- Holds the bearing of a driven front axle in a small robotic mower.
- Datum: the mounting face, on the axle's axis; distances run outward.
- Mounts on a flat steel plate, 53 x 44 mm, by four M4 screws at 44 mm (along travel) by 35 mm.
- Bearing: 26 mm outside, 17 mm bore, 7 mm wide, lying from 1 to 8 mm out. It goes in from the mounting side and must not move outward.
- Axle collar: 20 mm across, from 8 mm outward. It turns.
- Belt pulley: 51 mm flange, starting 10.5 mm out. A straight key must reach the M4 heads past it.
- Loads: belt pull up to 251 N at 18 mm out; wheel load 39 N at 40 mm out.
- Damp, with some grass dust.
- Two a mower, 6,000 a year.

The bearing needs a round, stiff seat close to the pulley, and 6,000 a year pays for a die. I cast it in A380 and bore only the seat, to 25.99 mm, for a light press on the 26 mm ring.

A 3 mm flange takes the four screws. The belt's moment is 251 × 18 = 4.5 N·m; shared by two screws at 44 mm, that is 51 N each. The wheel's is 39 × 40 = 1.56 N·m, or 22 N each for two screws at 35 mm. The worst screw takes both, 73 N, so the flange needs no ribs. Round the seat the wall is a little over 3 mm.

At the outer end a lip of 23.5 mm bore stops the bearing's outer ring with 1.25 mm of overlap, and still clears the turning collar by more than 1.6 mm. The housing ends 0.8 mm short of the pulley. The whole bore opens toward the foot, so one core forms it and the bearing enters from there, over a chamfer.

The model, in CadQuery:

```python
"""Front housing. Holds the double-row bearing; stock is what the die leaves in the seat for boring, at its shoulder.
z runs outward along the axle from the mower's middle plane; the mounting face, the brief's datum, is at z = 97.04."""

import cadquery as cq

MOUNT_FACE, MOUNT_SIZE, MOUNT_CORNER, MOUNT_T = 94, (53, 44), 4.5, 3  # z of the steel plate's inner face; the flange's size, corner radius and thickness
MOUNT_PITCH = (44, 35)  # a straight driver passes the pulley's flange and the belt
PLATE_T = 3.04  # 11 gauge
BEARING_W = 7
OUTER_BEARING = 98
FRONT_SEAT_D = 25.99
FRONT_LIP_D = 23.5
HOUSING_END = 106.7


def turned(*points):
    """A solid of revolution about z from its outline of (radius, z)."""
    return cq.Workplane("XZ").polyline(points).close().revolve(360, (0, 0, 0), (0, 1, 0))


def mount_flange(z):
    outline = cq.Sketch().rect(*MOUNT_SIZE).vertices().fillet(MOUNT_CORNER)
    return (
        cq.Workplane("XY", origin=(0, 0, z))
        .placeSketch(outline)
        .extrude(MOUNT_T, taper=1.5)
        .faces("<Z")
        .workplane(origin=(0, 0, z))
        .rarray(*MOUNT_PITCH, 2, 2)
        .hole(4.4)
    )


stock = 0

foot, seat, shoulder = MOUNT_FACE + PLATE_T, FRONT_SEAT_D / 2, OUTER_BEARING + BEARING_W
mouth = seat - stock / 2

boss = turned(
    (0, foot),
    (seat + 3.4, foot),
    (seat + 3.4, foot + MOUNT_T),
    (seat + 3.2, HOUSING_END),
    (0, HOUSING_END),
)
bore = turned(
    (0, foot),
    (seat + 0.6, foot),
    (mouth, foot + seat + 0.6 - mouth),
    (seat - stock, shoulder),
    (FRONT_LIP_D / 2, shoulder),
    (FRONT_LIP_D / 2 - 0.1, HOUSING_END),
    (0, HOUSING_END),
)

result = (
    mount_flange(foot)
    .union(boss)
    .edges(cq.selectors.RadiusNthSelector(-1))  # the boss's root
    .fillet(1)
    .edges(">Z")
    .fillet(1.5)
    .cut(bore)
)
```
